Design the moving conductor of a gas-blast switch pole. It slides 65 mm at up to about 2.5 m/s and carries 630 A, and 20 kA for 1 s.

Datum: the rear face of a plastic cylinder head; z runs forward.

1. The head is 10 mm thick with an M30 x 1.5 thread, and drives this piece. In front, its rim, 61 mm inside, stands round this piece out to z = 28.
2. In front, twelve contact fingers stand in a ring. Their heels, 4.6 mm long, press inward on a 20 mm diameter, and their backs, 39 mm across but flat only to 35 mm diameter, need a shoulder at z = 14 as far as they are flat. An M8 screw, reaching 10 mm in from z = 19, holds them.
3. Behind, a louvred band grips a 28 mm diameter. It covers z = -82.5 to -72.5 when closed and -17.5 to -7.5 when open.
4. The open position leaves room back to z = -91.5, in a 28.2 mm bore.
5. Compressed gas in front of the head must not escape through this piece.
6. SF6; 1,500 a year.

Every gram has to be thrown, so the rear is a tube, 28 over 21 mm. Its 269 mm² carry 630 A at 2.3 A/mm², and the bore saves 0.25 kg against a solid bar.

The tube runs back to z = -88. That keeps the band on full diameter when closed and leaves 3.5 mm when open. The bore stops at z = -6, and the M8 hole comes from the front only to z = 6, so a solid web keeps the gas in.

An M30 thread screws into the head until a 39 mm collar bears on its front. The collar's other face, at z = 14, backs the fingers, and two flats 36 mm apart take a spanner. Inside the head's rim this must be a tube, at most 58 mm outside, with a slot across its end that fits the flats; a hexagon box spanner does not pass over the collar's 39 mm round. The thread is screwed home before the fingers go on. The 20 mm nose carries the heels.

CuCr1Zr keeps its hardness when hot, which plain copper does not, and silver plating serves the contacts at both ends. It is turned from bar.

The part in build123d (millimetres):

```python
"""Contact tube."""

from build123d import *

CYLINDER_L = 89
HEAD_T = 10
TUBE_D, TUBE_BORE, TUBE_WEB, TUBE_THREAD, TUBE_AF, COLLAR_Z, NOSE_D, NOSE_Z = 28, 21, -6, 30, 36, 14, 20, 19
FINGER_OUT = 19.5
STOP_THREAD = 8
STOP_STUB = 12


def outline(*corners, plane=Plane.XY):
    """A polygon; a third number rounds that corner or, if it is negative, chamfers it."""
    with BuildSketch(plane) as sketch:
        Polygon(*[c[:2] for c in corners], align=None)
        for u, v, edge in (c for c in corners if len(c) == 3):
            (fillet if edge > 0 else chamfer)(sketch.vertices().sort_by_distance((u, v, 0))[0], abs(edge))
    return sketch.sketch


def section(*corners):
    """Half the section of a round piece, as radius and height."""
    return outline(*corners, plane=Plane.XZ)


r, bore, seat = TUBE_D / 2, TUBE_BORE / 2, TUBE_THREAD / 2
with BuildPart() as p:
    revolve(section((bore, 1 - CYLINDER_L), (r - 1, 1 - CYLINDER_L), (r, 3 - CYLINDER_L), (r, 0), (seat, 1), (seat, HEAD_T - 2.5), (seat - 1.2, HEAD_T - 2.5),
                    (seat - 1.2, HEAD_T), (FINGER_OUT, HEAD_T), (FINGER_OUT, COLLAR_Z, 1), (NOSE_D / 2, COLLAR_Z), (NOSE_D / 2, NOSE_Z), (0, NOSE_Z),
                    (0, TUBE_WEB), (bore, TUBE_WEB)), Axis.Z)
    with Locations((0, 0, NOSE_Z)):
        Hole(STOP_THREAD / 2, STOP_STUB + 1)  # M8
    Box(TUBE_AF, 50, 2 * CYLINDER_L, mode=Mode.INTERSECT)  # spanner flats

result = p.part
```
